- An inner upright in a low cabinet, with drawers on one face and a shelf on the other.
- Positions are from its front edge, with the lipping on, and from mid-height.
- It stands between top and bottom, 528 mm apart. A 6 mm back panel passes behind it, with its inner face 422 mm from the front edge.
- Ends: 8 x 30 mm dowels, sunk 12 mm in top and bottom, 40, 210 and 380 mm from the front edge. Two 5 x 50 mm screws come up through the 18 mm bottom, 72 and 348 mm from the front edge.
- The back is held by four 3 x 20 mm screws, 70 and 210 mm above and below mid-height. All holes in the ends and rear edge are at mid-thickness.
- Drawer face: three ball slides, at mid-height and 175 mm above and below. Each has screws 38, 198 and 358 mm from the front edge, 3.5 x 14 mm, through 2 mm of sheet.
- Shelf face: 5 mm pins, 8 mm deep, in rows 37 and 385 mm from the front edge, with several heights around the middle.
- Rear edge: an anti-tip strap 235 mm above mid-height, on a 4 x 35 mm screw through a 5 mm bracket and the back.
- Loads: 15 kg in each drawer, 20 kg on the shelf.
- The front edge gets a 2 mm walnut lipping. 600 a year, left and right.

Holes from both faces are the problem here. In 18 mm walnut-faced plywood, a slide's pilot goes 12.5 mm deep and a pin's hole 8 mm, so together they would meet if they lined up. The front rows are only 1 mm apart, at 38 and 37 mm. I therefore centre six pin holes at 32 mm pitch on mid-height. The middle slide's screw then falls halfway between two pins, 16 mm from each, and the other slides lie beyond the row's ends.

The back passes behind, so the rear edge is plain, with four pilots for the back's screws. The strap's pilot is drilled near both ends, and the dowel holes and screw pilots in the ends are alike too. One piece turned over thus serves left and right.

It is sawn, bored on the router and finished in a jig for the edge holes.

The model, in OpenSCAD:

```openscad
// Divider.

$fn = 96;

LIPPING = 2;
DEPTH = 450;
BOARD = 18;
OPENING = 528;
DOOR_GAP = 3;
SETBACK = 2;
BACK = 6;
GRID = 32;  // 32 mm system
ROW = 37;   // first row 37 from the front edge
DOWEL_D = 8;
DOWEL_L = 30;
DOWEL_IN = 12;
DOWEL_ROWS = [40, 210, 380];  // from the uprights' front edge
SCREW_ROWS = [72, 348];
BACK_SCREW_Z = [-210:140:210];
STRAP_Z = 235;
STRAP_BRACKET = 5;
PIN_D = 5;
PIN_IN = 8;
PIN_HOLES = 6;
HOLE_ROOM = 1;
CASE_SCREW = [5, 50, 3.5, 5.5];
BACK_SCREW = [3, 20, 2, 3.4];
FITTING_SCREW = [3.5, 14, 2.5, 3.8];
STRAP_SCREW = [4, 35, 2.8, 4.5];
FITTING_WEB = 2;  // the slide's sheet, which its screws pass through first
BUMPER = 2;
BOX_L = 400;
SLIDE_PITCH = 160;
Y_FRONTS = -DEPTH / 2 + SETBACK + BOARD;
Y_CASE = Y_FRONTS + BUMPER;
SIDE_W = DEPTH / 2 - Y_CASE;
DIVIDER_W = SIDE_W - BACK;
PITCH = (OPENING - DOOR_GAP) / 3;
PIN_ROWS = [ROW, DIVIDER_W - ROW];
SHELF_HOLES = [for (x = PIN_ROWS, k = [0:PIN_HOLES - 1]) [x, (k - (PIN_HOLES - 1) / 2) * GRID]];
DRAWER_Z = [PITCH, 0, -PITCH];
SLIDE_ROWS = [for (k = [-1:1]) BOX_L / 2 - BUMPER + k * SLIDE_PITCH];
SLIDE_HOLES = [for (z = DRAWER_Z, x = SLIDE_ROWS) [x, z]];
eps = 0.01;

// Bores down from the local XY plane.
module holes(points, d, depth) {
    for (p = points)
        translate([p[0], p[1], -depth])
            cylinder(d = d, h = depth + eps);
}

// Pilot holes for a screw that passes through so much first.
module pilot_holes(points, screw, through) {
    holes(points, screw[2], screw[1] - through + HOLE_ROOM / 2);
}

// Bored alike at both ends, so that turned over it serves the other hand.
module upright(width) {
    difference() {
        translate([LIPPING, -OPENING / 2, -BOARD])
            cube([width - LIPPING, OPENING, BOARD]);
        for (s = [-1, 1])
            translate([0, s * OPENING / 2, -BOARD / 2])
                rotate([-s * 90, 0, 0]) {
                    holes([for (x = DOWEL_ROWS) [x, 0]], DOWEL_D, DOWEL_L - DOWEL_IN + HOLE_ROOM);
                    pilot_holes([for (x = SCREW_ROWS) [x, 0]], CASE_SCREW, BOARD);
                }
    }
}

module shelf_side() {
    translate([0, 0, -BOARD])
        rotate([180, 0, 0])
            children();
}

module back_edge() {
    translate([DIVIDER_W, 0, -BOARD / 2])
        rotate([90, 0, 90])
            children();
}

module divider() {
    difference() {
        upright(DIVIDER_W);
        pilot_holes(SLIDE_HOLES, FITTING_SCREW, FITTING_WEB);
        shelf_side()
            holes(SHELF_HOLES, PIN_D, PIN_IN);
        back_edge() {
            pilot_holes([for (y = BACK_SCREW_Z) [y, 0]], BACK_SCREW, BACK);
            pilot_holes([for (s = [-1, 1]) [s * STRAP_Z, 0]], STRAP_SCREW, STRAP_BRACKET + BACK);
        }
    }
}

divider();
```
